Inside a patrol robot's headlamp, this part aims one LED module and leads away its 1 W of heat. It sits on the flat end of a heat sink, 11.8 mm across with a 4 mm bore for the lead, and the module, 12 mm in diameter and 10 mm long, must shine at 73° to the sink's axis, with the middle of its back 10 mm above the sink's face and 9.5 mm behind that axis. The lamp is closed but rides on rough roads, and with four in each robot we need 600 a year.

Heat and aim decide this part. One strip of aluminium, bent once, does both: its foot lies on the heat sink and its tab carries the LED.

The strip is 14 mm wide, a little more than the module, and 1.5 mm thick. From the module's middle to the sink's axis the heat travels about 18 mm, which costs 0.018 / (138 × 21 × 10⁻⁶) = 6 K per watt. Plastic would block it.

The bend of 73° sets the beam's angle to the sink's axis. The bracket can still be turned on the sink before it is bonded, which moves the beam both sideways and up or down.

A 4 mm hole over the sink's bore lets the lead straight through. The heat-conducting epoxy that bonds the foot also pots the lead in this hole, so that the cut edge can't chafe it. The foot is 24 mm long and the tab 17 mm, with its top corners rounded to 6 mm. 5052 takes the bend at an inside radius equal to its thickness. It is laser-cut and bent.

The model, in build123d:

```python
"""LED bracket. Bonded on its heat sink, whose end stands 1 mm out of the robot's shell, so that the foot clears the shell; it aims an LED down the road.
The sink's face is z = 0 and its axis stands at x = 8; the beam leaves toward +x."""

import math
from build123d import *

UP, DOWN, FORE, AFT, LEFT, RIGHT = (Vector(v) for v in ((0, 0, 1), (0, 0, -1), (1, 0, 0), (-1, 0, 0), (0, 1, 0), (0, -1, 0)))
LED_BRACKET, LED_BRACKET_T, LED_TAB, LED_BEND, LED_HIGH, LED_LEAD_X = (24, 14), 1.5, 17, 73, 10, 8
SINK_BORE = 4


def at(point, axis=UP, across=None):
    """A place whose z lies along axis."""
    return Location(Plane(origin=point, x_dir=across, z_dir=axis))


def spots(points, z=0, axis=UP):
    return [at((x, y, z), axis) for x, y in points]


def drill(places, d, depth):
    with Locations(*places):
        Cylinder(d / 2, depth, align=(Align.CENTER, Align.CENTER, Align.MAX), mode=Mode.SUBTRACT)


def face_of(corners, radius=0):
    """A polygon whose corners (x, y) or (x, y, r) are rounded."""
    area = sum(a[0] * b[1] - a[1] * b[0] for a, b in zip(corners, corners[1:] + corners[:1]))
    with BuildSketch() as sketch:
        Polygon(*[c[:2] for c in (corners if area > 0 else corners[::-1])], align=None)
        for x, y, *own in corners:
            if r := own[0] if own else radius:
                fillet(sketch.vertices().sort_by_distance((x, y, 0))[0], r)
    return sketch.sketch


def prism(sketch, length, plane=Plane.XY, mode=Mode.ADD):
    extrude(plane * sketch, length, dir=plane.z_dir, mode=mode)


def inset(corners, by):
    """An anticlockwise polygon with every side moved in."""
    moved = []
    for a, b, c in zip(corners[-1:] + corners, corners, corners[1:] + corners[:1]):
        u, v = (Vector(b) - Vector(a)).normalized(), (Vector(c) - Vector(b)).normalized()
        shift = Vector(-u.Y - v.Y, u.X + v.X) * (by / (1 + u.dot(v)))
        moved.append((b[0] + shift.X, b[1] + shift.Y))
    return moved


def strip(line, t, radius):
    """The section of a bent sheet that lies to the left of line, with this inside radius."""
    ahead = lambda a, b: (2 * a[0] - b[0], 2 * a[1] - b[1])
    other = inset([ahead(line[0], line[1]), *line, ahead(line[-1], line[-2])], t)[1:-1]
    left = [(Vector(b) - Vector(a)).cross(Vector(c) - Vector(b)).Z > 0 for a, b, c in zip(line, line[1:], line[2:])]
    near = [0, *(radius + t * turns for turns in left), 0]
    far = [0, *(radius + t * (not turns) for turns in left), 0]
    return face_of([(*p, r) for p, r in zip(line, near)] + [(*p, r) for p, r in zip(other, far)][::-1])


(long, wide), bend = LED_BRACKET, math.radians(LED_BEND)
with BuildPart() as bracket:
    prism(strip([(-LED_TAB * math.cos(bend), LED_TAB * math.sin(bend)), (0, 0), (long, 0)], LED_BRACKET_T, LED_BRACKET_T), wide, Plane.XZ.offset(-wide / 2))
    fillet(bracket.edges().filter_by(lambda edge: abs(edge.length - LED_BRACKET_T) < 0.01 and edge.center().Z > LED_HIGH), wide / 2 - 1)
    drill(spots([(LED_LEAD_X, 0)], LED_BRACKET_T), SINK_BORE, LED_BRACKET_T)

result = bracket.part
```
